This block is cylinder, jaw housing and mount of a two-jaw air gripper. Heights z run from its base, x and y from the centre line.
- 32 mm piston, stopped at z = 57. A plug fills the bore up to z = 12.5, on a 35 mm circlip at z = 3.
- 12 mm rod: bush 12 x 14 x 8, snap-in seal 12 x 18 x 5.6 above.
- Jaws 19 wide turn about y at x = ±21.5, z = 89, in flanged bushes 6 x 8 x 8, 0.1 end play, 840 N per pivot.
- A 19.3 wide crosshead slides from z = 73.5 to 107.3 without turning.
- Stop beam, 12 wide: two M5, y = ±14.2.
- Flush pin covers 52 x 10 x 2.5: M3, x = ±13.2.
- Wide faces: M6 on a 35 square about z = 35, 5 mm dowels. Base: M5 on 46 x 26.
- G1/8 ports one side, two T-slot switches opposite.
- 10 bar; 65 x 50 room; 800 yearly, no casting tools.

Without casting tools, I mill the block from sawn 6061-T6 bar, 57 x 45 x 108 mm, and anodise it with threads and bush seats masked. One piece keeps the rod's bearing and the jaw pivots in line.

The piston cannot pass the jaw slot, so the cylinder is bored from the base. The slot is 19.5 mm wide and gives the crosshead 0.1 mm each side, which keeps it from turning. Its floor, at z = 72, holds the open seat into which the rod seal snaps.

The pivot seats run in line through both cheeks. Spot faces 21.1 mm apart set the 1 mm bush flanges 19.1 mm apart, for the end play asked. A 1 mm chamfer clears the bend under each flange.

The ports sit at z = 14 and 52.5, with 2.5 mm airways. The switch slots are 8 mm deep, to bring the switches near the piston. That leaves 4.5 mm to the bore, and a hoop stress of about 3.6 MPa at 10 bar.

The part in build123d (millimetres):

```python
"""Body."""

import math
from build123d import *

M3 = (3, 0.5, 2.5, 3.3)
M5 = (5, 0.8, 4.2, 5.4)
M6 = (6, 1, 5, 6.4)
G18 = (9.728, 0.907, 8.8, 10.4)  # G1/8 to ISO 228
DRILL_POINT = 140
PILOT_PITCHES = 3  # a blind hole is drilled this many pitches deeper than its thread
LEAD = 0.3  # lead-in of holes and spigots
BODY_W, BODY_D, BODY_H = 57, 45, 108
CORNER = 3  # chamfer of the upright edges, and how far the cheeks lean in
SLOPE_H = 10
SLOT_W, FLOOR_Z = 19.5, 72
MOUNT_PITCH, MOUNT_Z = 35, 35
MOUNT_DEPTH = 9
DOWEL_D, DOWEL_DRILL = 5, 4.8  # H7, for ISO 8734 pins
DOWEL_DEPTH = 8
BASE_PITCH_X, BASE_PITCH_Y, BASE_DEPTH = 46, 26, 9  # M5 holes in the base
PORT_Z = (14, 52.5)  # opens, closes
PORT_DEPTH, PORT_PILOT, AIRWAY_D = 8, 9.6, 2.5
SENSOR_Y, SENSOR_TOP = 4.5, 66  # T-slots for cylinder switches in the plain side, open at the base
SENSOR_MOUTH, SENSOR_W, SENSOR_H, SENSOR_DEPTH = 5, 6.5, 3.2, 8  # so deep that the switches lie near the magnet
BORE = 32
CHAMBER_Z = 57  # top of the chamber, which the upper bumper meets with the jaws wide open
BORE_LEAD = 0.5  # 30 degree lead-in for the seals
MOUTH_D, MOUTH_DEPTH = 35, 7
CLIP_GROOVE_D, CLIP_GROOVE_W, CLIP_Z = 37, 1.6, 3  # groove to DIN 472
ROD_D, ROD_HOLE = 12, 12.5
ROD_BUSH_L, BUSH_WALL = 8, 1  # wrapped bushes to ISO 3547, for H7 seats
FLANGE_SEAT_D = 12.4
FLANGE_BEND = BUSH_WALL  # 45 degree chamfer of the seat, which clears the bend under a bush's flange
ROD_SEAL_D, SEAL_SEAT_H, SEAL_LEAD = 18, 6, 0.4  # open seat in the slot's floor for the rod's seal and wiper
BEAD_GROOVE_D, BEAD_GROOVE_W, BEAD_TOP = 19.4, 1.5, 4.7  # the seal's bead snaps in here, this high above the seat's floor
SEAL_Z = FLOOR_Z - SEAL_SEAT_H
PIVOT_X, PIVOT_Z = 21.5, 89
PIVOT_D = 6
END_PLAY = 0.1  # of a jaw between the flanges of its bushes
JAW_W = 19
FLANGE_Y = (JAW_W + END_PLAY) / 2 + BUSH_WALL  # where a bush's flange seats in its cheek
SEAT_W, SEAT_DEPTH = 12.2, 0.5
BRIDGE_SCREW_Y = 14.2
BRIDGE_THREAD = 11
STRIP_L, STRIP_W, STRIP_SCREW_X = 52, 10, 13.2
STRIP_T, POCKET_PLAY = 2.5, 0.4
STRIP_THREAD = 6.5
BRIDGE_Z = BODY_H - SEAT_DEPTH


def point_length(d):
    """Length of a drill's point."""
    return d / 2 / math.tan(math.radians(DRILL_POINT / 2))


def pilot_depth(thread, depth):
    """Depth of the tap drill's full diameter under a blind thread."""
    return depth + PILOT_PITCHES * thread[1]


MOUNT_HOLES = [(x * MOUNT_PITCH / 2, MOUNT_Z + z * MOUNT_PITCH / 2) for x, z in ((-1, -1), (1, -1), (1, 1), (-1, 1))]
DOWEL_HOLES = [(x * MOUNT_PITCH / 2, MOUNT_Z) for x in (-1, 1)]
BASE_HOLES = [(x * BASE_PITCH_X / 2, y * BASE_PITCH_Y / 2) for x, y in ((-1, -1), (1, -1), (1, 1), (-1, 1))]
PIVOTS = [(x * PIVOT_X, PIVOT_Z) for x in (-1, 1)]
STRIP_HOLES = [(x * STRIP_SCREW_X, PIVOT_Z) for x in (-1, 1)]
BRIDGE_HOLES = [(0, y * BRIDGE_SCREW_Y) for y in (-1, 1)]
UP = (Align.CENTER, Align.CENTER, Align.MIN)
DOWN = (Align.CENTER, Align.CENTER, Align.MAX)


def half_section(*points):
    """A closed outline of (radius, z) points, to be revolved about z."""
    with BuildSketch(Plane.XZ) as section:
        with BuildLine():
            Polyline(*points, close=True)
        make_face()
    return section.sketch


def blind_hole(d, depth, drill, drill_depth, mouth):
    """A tapped or reamed hole down from z = 0: chamfer, full size, pilot and drill point."""
    with BuildPart() as hole:
        revolve(half_section((0, 0), (mouth / 2, 0), (d / 2, (d - mouth) / 2), (d / 2, -depth), (drill / 2, -depth),
                             (drill / 2, -drill_depth), (0, -drill_depth - point_length(drill))), Axis.Z)
    return hole.part


def tapped_hole(thread, depth):
    return blind_hole(thread[0], depth, thread[2], pilot_depth(thread, depth), thread[3])


def through_hole(d, length, mouth):
    """A hole along z, centred on the origin and chamfered at both ends."""
    end, edge = length / 2, (mouth - d) / 2
    with BuildPart() as hole:
        revolve(half_section((0, end), (mouth / 2, end), (d / 2, end - edge), (d / 2, edge - end), (mouth / 2, -end), (0, -end)), Axis.Z)
    return hole.part


def wide_face(side, depth=0):
    """The body's front (-1) or back (1), looking outward, with its y along the body's z."""
    return Plane((0, side * (BODY_D / 2 - depth), 0), x_dir=(-side, 0, 0), z_dir=(0, side, 0))


bush_r, lead_h = ROD_D / 2 + BUSH_WALL, BORE_LEAD * math.sqrt(3)
seal_r, bead_r, bead_z = ROD_SEAL_D / 2, BEAD_GROOVE_D / 2, SEAL_Z + BEAD_TOP
with BuildPart() as body:
    with BuildSketch() as section:
        Rectangle(BODY_W, BODY_D)
        chamfer(section.vertices(), CORNER)
    extrude(amount=BODY_H)
    # sloping shoulders, jaw slot and the bridge's seat
    with BuildSketch(Plane.YZ):
        Polygon((BODY_D / 2, BODY_H - SLOPE_H), (BODY_D / 2, BODY_H), (BODY_D / 2 - CORNER, BODY_H), align=None)
        mirror(about=Plane.YZ)
        with Locations((0, FLOOR_Z)):
            Rectangle(SLOT_W, BODY_H, align=(Align.CENTER, Align.MIN))
    extrude(amount=BODY_W, both=True, mode=Mode.SUBTRACT)
    with Locations((0, 0, BRIDGE_Z)):
        Box(SEAT_W, BODY_D, SEAT_DEPTH, align=UP, mode=Mode.SUBTRACT)
    with Locations(*[(x, y, BRIDGE_Z) for x, y in BRIDGE_HOLES]):
        add(tapped_hole(M5, BRIDGE_THREAD), mode=Mode.SUBTRACT)
    # circlip groove, plug seat, cylinder, bush seat and the rod seal's seat
    revolve(half_section(
        (0, 0), (MOUTH_D / 2 + LEAD, 0), (MOUTH_D / 2, LEAD), (MOUTH_D / 2, CLIP_Z), (CLIP_GROOVE_D / 2, CLIP_Z),
        (CLIP_GROOVE_D / 2, CLIP_Z + CLIP_GROOVE_W), (MOUTH_D / 2, CLIP_Z + CLIP_GROOVE_W), (MOUTH_D / 2, MOUTH_DEPTH),
        (BORE / 2 + BORE_LEAD, MOUTH_DEPTH), (BORE / 2, MOUTH_DEPTH + lead_h), (BORE / 2, CHAMBER_Z),
        (bush_r + LEAD, CHAMBER_Z), (bush_r, CHAMBER_Z + LEAD), (bush_r, CHAMBER_Z + ROD_BUSH_L), (ROD_HOLE / 2, CHAMBER_Z + ROD_BUSH_L),
        (ROD_HOLE / 2, SEAL_Z), (seal_r, SEAL_Z), (seal_r, bead_z - BEAD_GROOVE_W), (bead_r, bead_z - BEAD_GROOVE_W), (bead_r, bead_z),
        (seal_r, bead_z), (seal_r, FLOOR_Z - SEAL_LEAD * math.sqrt(3)), (seal_r + SEAL_LEAD, FLOOR_Z), (0, FLOOR_Z)), Axis.Z, mode=Mode.SUBTRACT)
    # G1/8 ports, each with an airway to its end of the cylinder
    with Locations(*[Plane((-BODY_W / 2, 0, z), z_dir=(-1, 0, 0)) for z in PORT_Z]):
        add(blind_hole(G18[0], PORT_DEPTH, G18[2], PORT_PILOT, G18[3]), mode=Mode.SUBTRACT)
        Cylinder(AIRWAY_D / 2, (BODY_W - BORE) / 2 + 1, align=DOWN, mode=Mode.SUBTRACT)
    # mounting holes, strip pocket and its screws
    for side in (-1, 1):
        with Locations(wide_face(side)):
            with Locations(*MOUNT_HOLES):
                add(tapped_hole(M6, MOUNT_DEPTH), mode=Mode.SUBTRACT)
            with Locations(*DOWEL_HOLES):
                add(blind_hole(DOWEL_D, DOWEL_DEPTH, DOWEL_DRILL, DOWEL_DEPTH + 1, DOWEL_D + LEAD), mode=Mode.SUBTRACT)
        with BuildSketch(wide_face(side)):
            with Locations((0, PIVOT_Z)):
                SlotOverall(STRIP_L + POCKET_PLAY, STRIP_W + POCKET_PLAY)
        extrude(amount=-STRIP_T, mode=Mode.SUBTRACT)
        with Locations(wide_face(side, STRIP_T)):
            with Locations(*STRIP_HOLES):
                add(tapped_hole(M3, STRIP_THREAD), mode=Mode.SUBTRACT)
    # seats of the pivot bushes, in line through both cheeks, and spot faces for their flanges inside the slot
    with Locations(Plane.XZ):
        with Locations(*PIVOTS):
            seat = PIVOT_D + 2 * BUSH_WALL
            add(through_hole(seat, BODY_D - 2 * STRIP_T, seat + 2 * LEAD), mode=Mode.SUBTRACT)
            Cylinder(FLANGE_SEAT_D / 2, 2 * FLANGE_Y, mode=Mode.SUBTRACT)
    with Locations(*[Plane((x, side * FLANGE_Y, z), z_dir=(0, side, 0)) for x, z in PIVOTS for side in (-1, 1)]):
        Cone(seat / 2 + FLANGE_BEND, seat / 2, FLANGE_BEND, align=UP, mode=Mode.SUBTRACT)
    # T-slots for cylinder switches
    for width, height in ((SENSOR_MOUTH, SENSOR_DEPTH), (SENSOR_W, SENSOR_H)):
        with BuildSketch(Plane.YZ.offset(BODY_W / 2 - SENSOR_DEPTH)):
            with GridLocations(2 * SENSOR_Y, 0, 2, 1):
                SlotCenterToCenter(2 * SENSOR_TOP, width, rotation=90)
        extrude(amount=height, mode=Mode.SUBTRACT)
    with Locations(*[Plane((x, y, 0), z_dir=(0, 0, -1)) for x, y in BASE_HOLES]):
        add(tapped_hole(M5, BASE_DEPTH), mode=Mode.SUBTRACT)

result = body.part
```
